This plate presses a drone's plastic propeller onto its motor. Datum: the rotor's axis, z = 0 on top of the propeller's hub, mm.

- The hub's top is flat over 21.2 × 11.2.
- The motor's 4 mm shaft comes up through the hub and ends at z = 2.5.
- Two M3 × 10 button-head screws stand 6 either side of the axis, along the hub's length. Their heads are 5.7 across. The hub is 3.5 thick, and the motor's threads below it are 4 deep.
- The rotor turns at up to 8,500 rpm, lifts 12.5 N and takes 0.3 N m at its peak. The plate must not upset its balance.
- Forty a year.

The screws settle the thickness: 10 mm less 3.5 mm of hub and 4 mm of thread leaves 2.5 mm, which also brings the top level with the shaft's end. I mill the plate from 6061-T6. Top, outline, chamfer and holes are all cut from one side in one clamping, so they stay true to each other and the plate balances.

It measures 21 × 11 mm and so stays on the hub's flat. The 1 mm chamfer leaves 9.5 mm of flat from the axis to each end; the screw heads reach 8.85 mm. The middle hole is 4.2 mm, a close fit on the shaft, and 2.3 mm of metal remains between it and each 3.2 mm screw hole.

The peak torque puts 0.3 / 0.012 = 25 N on each screw, so the plate mainly spreads their clamping force over the plastic. Each long side has a notch 0.6 mm deep.

CAD program (OpenSCAD, mm):

```openscad
// Clamp plate.

$fn = 96;
eps = 0.01;

PROP_BOLT_R = 6;
PILOT_D = 4;
CLAMP_L = 21;
CLAMP_W = 11;
CLAMP_T = 2.5;
CLAMP_CORNER = 4;
CLAMP_CHAMFER = 1;
CLAMP_NOTCH_R = 3.5;
CLAMP_NOTCH = 0.6;
NOTCH_FILLET = 2;

// centres of the notch arcs and of the fillets tangent to them
notch_y = CLAMP_W / 2 + CLAMP_NOTCH_R - CLAMP_NOTCH;
fillet_y = CLAMP_W / 2 - NOTCH_FILLET;
fillet_x = sqrt(pow(CLAMP_NOTCH_R + NOTCH_FILLET, 2) - pow(notch_y - fillet_y, 2));

// round corner post with a chamfered top
module post(r) {
    cylinder(h = CLAMP_T - CLAMP_CHAMFER, r = r);
    translate([0, 0, CLAMP_T - CLAMP_CHAMFER])
        cylinder(h = CLAMP_CHAMFER, r1 = r, r2 = r - CLAMP_CHAMFER);
}

// one end of the plate, up to the notch fillets
module clamp_end() {
    hull()
        for (s = [-1, 1]) {
            translate([CLAMP_L / 2 - CLAMP_CORNER, s * (CLAMP_W / 2 - CLAMP_CORNER), 0])
                post(CLAMP_CORNER);
            translate([fillet_x, s * fillet_y, 0])
                post(NOTCH_FILLET);
        }
}

// notch cutter, widening at the top to chamfer the edge
module notch() {
    translate([0, 0, -eps])
        cylinder(h = CLAMP_T + 2 * eps, r = CLAMP_NOTCH_R);
    translate([0, 0, CLAMP_T - CLAMP_CHAMFER])
        cylinder(h = CLAMP_CHAMFER + eps, r1 = CLAMP_NOTCH_R,
                 r2 = CLAMP_NOTCH_R + CLAMP_CHAMFER + eps);
}

// waist between the notches, bounded by the lines through the tangent points
module clamp_waist() {
    difference() {
        linear_extrude(CLAMP_T)
            polygon([
                [fillet_x, -fillet_y], [fillet_x, fillet_y], [0, notch_y],
                [-fillet_x, fillet_y], [-fillet_x, -fillet_y], [0, -notch_y]
            ]);
        for (s = [-1, 1])
            translate([0, s * notch_y, 0])
                notch();
    }
}

module hole(r) {
    translate([0, 0, -eps])
        cylinder(h = CLAMP_T + 2 * eps, r = r);
}

module clamp() {
    difference() {
        union() {
            clamp_end();
            mirror([1, 0, 0]) clamp_end();
            clamp_waist();
        }
        hole(PILOT_D / 2 + 0.1);
        for (a = [0, 180])
            rotate([0, 0, a])
                translate([PROP_BOLT_R, 0, 0])
                    hole(1.6);
    }
}

clamp();
```
